- Joins a glass code disc to an encoder's shaft; 4,000 a year.
- Datum: the disc's front face, which rests on this part, and the shaft axis.
- Shaft: 7.974 to 7.980 mm, from 5.08 in front of the datum to 3.92 behind; its last 1 mm tapers.
- Disc: 42 mm outside, 15.2 mm bore, 1 mm thick, 3 g. Its track must be centred on the turning shaft before it is fixed.
- A fixed glass mask stands 0.08 mm in front of the disc, from radius 15 outward. Its height varies between units by more than that gap, and no part may be selected to suit.
- Squareness of the disc's seat to the bore: 0.005 mm.
- Room in front: 26 mm across as far as 2.4 mm, then 17 mm across as far as 5 mm. Behind: 4.9 mm.
- 8,000 rpm, 0 to 70 °C.

The gap has to be set on each unit, so the hub slides to its height and is then bonded. An 8 H7 bore leaves 0.02 to 0.041 mm for retaining compound. About 7 mm of it lies on the full shaft diameter, a bond of π × 8 × 7 = 176 mm², ample for a 3 g disc. While the compound is wet, the same clearance lets the hub lean by up to 0.041 mm in 7 mm, which is 0.12 mm at the disc's edge and more than the gap. So a gauge that grips the shaft holds the hub by its seat, square within 0.01 mm, until the compound has set.

It is turned from aluminium 6061-T6 bar. Bore and disc seat are cut in one chucking, since that is what keeps them square within 0.005 mm.

The seat is 24 mm across, inside the 26 mm housing and clear of the mask. The glass lies dry on its outer rim, from 21 to 24 mm. Inside that, the face falls away by up to 0.1 mm to hold the glue, so that the film's thickness cannot tilt the disc. The 15 mm boss leaves 0.1 mm all round in the disc's bore for centring the track. It runs on 3 mm behind the glass to lengthen the bore.

CAD program (CadQuery, mm):

```python
"""Hub. z runs rearward from its front end; the datum, the disc's front face, is at z = SEAT_H."""

import cadquery as cq

EDGE = 0.4  # broken edges
HUB_L, HUB_D, HUB_BORE, NOSE_L = 8.5, 15, 8, 3
SEAT_D, SEAT_T, GLUE_D, GLUE_T = 24, 1.5, 21, 0.1  # the disc lies dry on the rim of the seat, and is glued in the recess
SEAT_H = NOSE_L + SEAT_T


def turned(*outline):
    """A body of revolution about z from (radius, z) corners."""
    return cq.Workplane("XZ").polyline(outline).close().revolve(360, (0, 0, 0), (0, 1, 0))


bore, boss, rim = HUB_BORE / 2, HUB_D / 2, SEAT_D / 2
hub = turned((bore + EDGE, 0), (boss - EDGE, 0), (boss, EDGE), (boss, NOSE_L), (rim, NOSE_L), (rim, SEAT_H), (boss, SEAT_H),
             (boss, HUB_L - EDGE), (boss - EDGE, HUB_L), (bore, HUB_L), (bore, EDGE))
hub = hub.cut(turned((boss, SEAT_H), (boss, SEAT_H - GLUE_T), (GLUE_D / 2, SEAT_H)))

result = hub
```
